Needed 300 times a year: the hub that joins a frameless motor's rotor and an encoder's ring magnet to the end of a ball screw, with 3.82 N m of peak torque at up to 900 rpm. Its datum is the motor-side face of a lock nut, 21 mm across and 8 mm long, on the screw. From there outward, the screw's M12 thread stands out 0.5 mm; beyond it the shaft is 10 mm thick and ends at 24.5 mm with an M4 thread, and a 3 × 3 × 16 mm key is centred at 12.5 mm in a keyway 1.8 mm deep; the rotor, a steel ring with a 26 mm bore, must sit from 2 to 48 mm inside a 35 mm stator bore. The magnet, 24 mm in the bore, 32 mm outside, 7 mm wide and magnetised across its diameter, must start 0.3 mm inward of the datum and reach back over the nut.

Everything here must run true to one shaft, so I turn a single sleeve in two set-ups and broach its keyway. The material is stainless 303, which is hardly magnetic; plain steel right against the ring magnet would draw off more of the field that the encoder reads.

Rotor and magnet are bonded, with 0.04 mm left on the diameter for adhesive. A 33 mm flange between them gives each a face to stop against and still clears the stator's bore.

Inside, a 22 mm recess passes over the lock nut, and its floor bears on the nut. From the other end a 16 mm mouth leads to a step 0.5 mm beyond the shaft's end. A washer and M4 screw press on that step and so clamp the sleeve against the nut.

The key carries the torque: 3.82 N m / 5 mm = 764 N on about 13 × 1.2 mm, or 49 MPa. The wall round the nut is only 1 mm, but it holds just the magnet.

The model, in build123d:

```python
"""X rotor sleeve, along z. The datum, the lock nut's motor-side face, lies at z = -14, and outward is toward -z."""

from dataclasses import dataclass
from build123d import *

UP = (0, 0, 1)
SIDES = (-1, 1)
LEAD_IN = 0.5  # chamfer on seats, spigots and shaft ends
SEAT_Z = 12
END_D = 10
BEARING_W = 8
ROTOR_KEY = (3, 16, 1.8)
KEY_TOP_PLAY = 0.2
LOCK_NUT_L = 8
SPACER_L = 8
BLOCK_T = 22
TAIL_BEARING_AT = 1
DIAGONALS = (45, 135, 225, 315)
ROTOR_BORE = 26
BOND_GAP = 0.04
SLEEVE_MOUTH_D, SLEEVE_FLANGE_D, SLEEVE_RECESS_D, SLEEVE_RELIEF = 16, 33, 22, 2
RING_BORE = 24
RING_PILOT = 6.8
BEARINGS_AT = 2
THREAD_AT = BEARINGS_AT + 2 * BEARING_W
SPACER_AT = BEARINGS_AT - SPACER_L
LOCK_NUT_AT = SPACER_AT - LOCK_NUT_L
JOURNAL_AT = LOCK_NUT_AT - 0.5
DRIVE_END_AT = JOURNAL_AT - 24
WASHER_AT = DRIVE_END_AT - 0.5
STACK_END = -16
RING_AT = -13.7  # the ring runs 1.6 off the bare board; the angle sensor lies beside its rim, in 45 to 90 mT
WALL_GAP = 2
NOTCH_L = 15
BUFFER_L = 5
CABLE_D = 3.5


@dataclass(frozen=True)
class Guide:
    """A profile rail and its ball block."""
    size: int
    rail_h: float
    pitch: float
    screw: float
    rail_sink: float
    rail_screw_l: int
    height: float
    gap: float
    width: float
    length: float
    steel: float
    holes: tuple
    thread_l: float
    rail_grams: int  # a metre
    block_grams: int
    rating: str


GUIDE_15 = Guide(size=15, rail_h=12.5, pitch=60, screw=4, rail_sink=5.3, rail_screw_l=16, height=24, gap=4.5, width=34, length=57,
                 steel=40, holes=(26, 26), thread_l=6, rail_grams=1250, block_grams=150, rating="7.8 kN")


@dataclass(kw_only=True)
class Module:
    """The sizes in which the three slide modules differ."""
    name: str
    length: float
    width: float
    height: float
    stroke: float
    wall: float
    wall_z: float
    recess: float  # half widths, like channel, cover, crown, tongue, belly and wing
    channel: float
    groove_z: float
    slot_z: float
    cover: float
    crown: float
    crown_t: float
    cover_z: tuple  # bottom and top of the cover's edge
    cover_screw: tuple  # size, length, distance from the end, half spacing
    head_t: float
    tail_t: float
    plate_screw: tuple  # size, length, half spacing, heights
    motor: tuple  # width and top of the motor block
    proud: float  # of the motor block beyond the head plate
    nose: float  # from the motor face to the stator stack
    stack: float
    hub: float  # of the rotor sleeve beyond the stack
    pilot_chamfer: float
    tail_block_t: float
    guide: Guide
    rail_y: float
    carriage_l: float  # over its wings
    overhang: float  # of its middle beyond the wings, under the cover at the tail end
    first_block: float  # from the carriage's head end to its first guide blocks
    block_screw_l: int
    deck_z: float
    wing: tuple
    wing_z: float
    wing_screw: float
    wing_holes: tuple
    wing_dowel: float
    nut_angles: tuple
    grease: tuple  # side of the nipple, and its distance from the nut's flange
    cable_sides: tuple  # of the deck, on which cables cross
    cable_y: float
    clamp_x: float
    crossing_x: float
    dip: float = 1.5  # in the deck, which leads the cables under the cover's edge to the wing
    race_drop: float = 0  # of the cable loop below the cover's roof
    watts: int
    torque: tuple  # rated and peak, N m
    lead: int  # of the ball screw
    speed: int  # mm/s

    def __post_init__(self):
        self.body_l = self.length - self.head_t - self.tail_t
        self.motor_l = self.nose + self.stack - STACK_END
        self.block_at = self.motor_l - self.proud
        self.tail_at = self.length - self.tail_t - self.tail_block_t
        self.tail_x = self.carriage_l / 2 + self.overhang
        self.middle = (self.block_at + BLOCK_T + self.tail_at) / 2
        self.travel = (self.block_at + BLOCK_T + BUFFER_L + self.carriage_l / 2, self.tail_at - BUFFER_L - self.tail_x)  # from buffer to buffer
        self.limits = tuple((sum(self.travel) + s * self.stroke) / 2 for s in SIDES)
        self.rail_l = self.tail_at - self.block_at - BLOCK_T - 2
        self.thread_l = self.tail_at + TAIL_BEARING_AT - self.block_at - THREAD_AT
        self.roof_z = self.height - self.crown_t
        self.race_z = self.roof_z - self.race_drop
        self.tongue = self.rail_y - self.guide.width / 2
        self.belly = self.rail_y + self.guide.width / 2
        self.belly_z = SEAT_Z + self.guide.height
        self.under_z = self.wall_z + WALL_GAP
        self.wing_y = sum(self.wing) / 2
        self.nut_x = NOTCH_L - self.carriage_l / 2
        self.blocks_x = (self.first_block + (self.guide.length - self.carriage_l) / 2, self.tail_x - self.guide.length / 2)


BASE = Module(
    name="X", length=1433, width=160, height=93, stroke=1070,
    wall=9, wall_z=61, recess=16, channel=16, groove_z=9, slot_z=19,
    cover=74, crown=36, crown_t=3, cover_z=(80, 86), cover_screw=(3, 8, 17, 19),
    head_t=12, tail_t=10, plate_screw=(4, 16, 75, (6, 52)),
    motor=(82, 71), proud=3, nose=32, stack=42, hub=4, pilot_chamfer=2, tail_block_t=24,
    guide=GUIDE_15, rail_y=38, carriage_l=200, overhang=0, first_block=15.5, block_screw_l=40, deck_z=75.5,
    wing=(77, 92), wing_z=97, wing_screw=6, wing_holes=(67, 88), wing_dowel=-40, nut_angles=DIAGONALS, grease=(1, 29),
    cable_sides=SIDES, cable_y=63, clamp_x=20, crossing_x=39, dip=CABLE_D,  # a cover that is leant on lands on the clamps, clear of the cables
    watts=400, torque=(1.27, 3.82), lead=20, speed=300)  # the longer lead keeps this screw from whipping


def rectangle(x0, x1, y0, y1, radius=0):
    return [(x0, y0, radius), (x1, y0, radius), (x1, y1, radius), (x0, y1, radius)]


def sketch(outline, plane=Plane.XY):
    """The face inside an outline, with its corners rounded."""
    with BuildSketch() as flat:
        Polygon(*[corner[:2] for corner in outline], align=None)
        for x, y, radius in (corner for corner in outline if len(corner) == 3 and corner[2]):
            fillet(flat.vertices().sort_by_distance((x, y, 0))[0], radius)
    return plane * flat.sketch


def turned(profile):
    """A body of revolution about z; the profile's corners are (diameter, z)."""
    with BuildPart() as body:
        revolve(sketch([(d / 2, z) for d, z in profile], Plane.XZ), Axis.Z)
    return body.part


def sleeve_profiles(m):
    """Outside and inside of the rotor sleeve, each from its nose to the end of the magnet's seat. The recess bears on the lock nut."""
    nose, shoulder, end = STACK_END - m.stack - m.hub, STACK_END, RING_AT + RING_PILOT
    seat, pilot = ROTOR_BORE - BOND_GAP, RING_BORE - BOND_GAP
    outside = [(seat - 2 * LEAD_IN, nose), (seat, nose + LEAD_IN), (seat, shoulder), (SLEEVE_FLANGE_D, shoulder), (SLEEVE_FLANGE_D, RING_AT), (pilot, RING_AT), (pilot, end)]
    inside = [(SLEEVE_MOUTH_D + 2 * LEAD_IN, nose), (SLEEVE_MOUTH_D, nose + LEAD_IN), (SLEEVE_MOUTH_D, WASHER_AT), (END_D, WASHER_AT),
              (END_D, LOCK_NUT_AT - SLEEVE_RELIEF), (END_D + 2 * SLEEVE_RELIEF, LOCK_NUT_AT), (SLEEVE_RECESS_D, LOCK_NUT_AT), (SLEEVE_RECESS_D, end)]
    return outside, inside


def keyway_top(key, shaft_d):
    """From the shaft's axis to the floor of the hub's keyway."""
    return shaft_d / 2 - key[2] + key[0] + KEY_TOP_PLAY


m = BASE

outside, inside = sleeve_profiles(m)
with BuildPart() as sleeve:
    add(turned(outside + inside[::-1]))
    extrude(sketch(rectangle(0, keyway_top(ROTOR_KEY, END_D), -ROTOR_KEY[0] / 2, ROTOR_KEY[0] / 2), Plane.XY.offset(WASHER_AT)), LOCK_NUT_AT - WASHER_AT, dir=UP, mode=Mode.SUBTRACT)

result = sleeve.part
```
